Inside the hollow boom of an underwater vehicle, a rod passes the motion of a crank to an elevator at the tail. Each vehicle has two, so 24 are needed a year.

- The ball centres of its two joints lie 825.3 mm apart.
- The joints are bought rod ends with M6 right-hand male shanks, which end 36 mm from the ball's centre. Each has a lock nut 3 mm high, seated 20 mm from the ball.
- The length must be adjustable at assembly.
- It pushes and pulls with up to 570 N, when the drive stalls.
- It runs free along a channel 33 mm high and at most 24 mm wide, shared with a cable of up to 5 mm, and rises and falls by about 3 mm as the crank turns.
- It stands in sea water for weeks, where nobody can see it.

Buckling decides this rod, because it is long and has no support between its joints.

I take stainless steel 316 tube, 10 mm outside with a 2.5 mm wall. Its second moment of area is 460 mm⁴, so over 825 mm it buckles at π² × 193,000 × 460 / 825² = 1.29 kN. That is 2.3 times the stall load. At 10 mm across it leaves the channel room for the cable and the rise and fall.

The 5 mm bore is nominally the tapping size for M6, but with the usual 10 % on the wall it may come anywhere from 4.5 to 5.5 mm, and the thread wants 4.92 to 5.15 mm. So I pick tube with a bore of 5.15 mm at most. It is sawn to 779.3 mm, drilled 5 mm and 22 mm deep where the bore is tight, and tapped 20 mm deep at each end. The lock nuts bear on its ends, and the rod ends' shanks go 13 mm in. The 7 mm of thread left over is for adjustment, which is made by turning a rod end before its nut is locked. The rod is passivated, but that alone doesn't keep 316 from crevice corrosion in still sea water, in the threads and under the nuts. These are therefore coated with waterproof grease at assembly, which also keeps the threads from galling. The rod ends are screwed out and looked at after the first weeks at sea, and then once a year.

The part in OpenSCAD (millimetres):

```openscad
// Elevator pushrod.

$fn = 96;

ROD_TUBE = [10, 2.5];  // outside diameter, wall
ROD_THREAD = 20;
THREAD_D = 6;  // M6, its tap drill is the bore of the tube
ROD_LENGTH = 779.3;
eps = 0.01;

// Stainless tube, like its rod ends. Each half turn of a rod end changes the length by 0.5 mm.
module pushrod() {
    difference() {
        cylinder(d = ROD_TUBE[0], h = ROD_LENGTH);
        translate([0, 0, -eps])
            cylinder(d = ROD_TUBE[0] - 2 * ROD_TUBE[1], h = ROD_LENGTH + 2 * eps);
        for (z = [-eps, ROD_LENGTH - ROD_THREAD])
            translate([0, 0, z])
                cylinder(d = THREAD_D, h = ROD_THREAD + eps);
    }
}

pushrod();
```
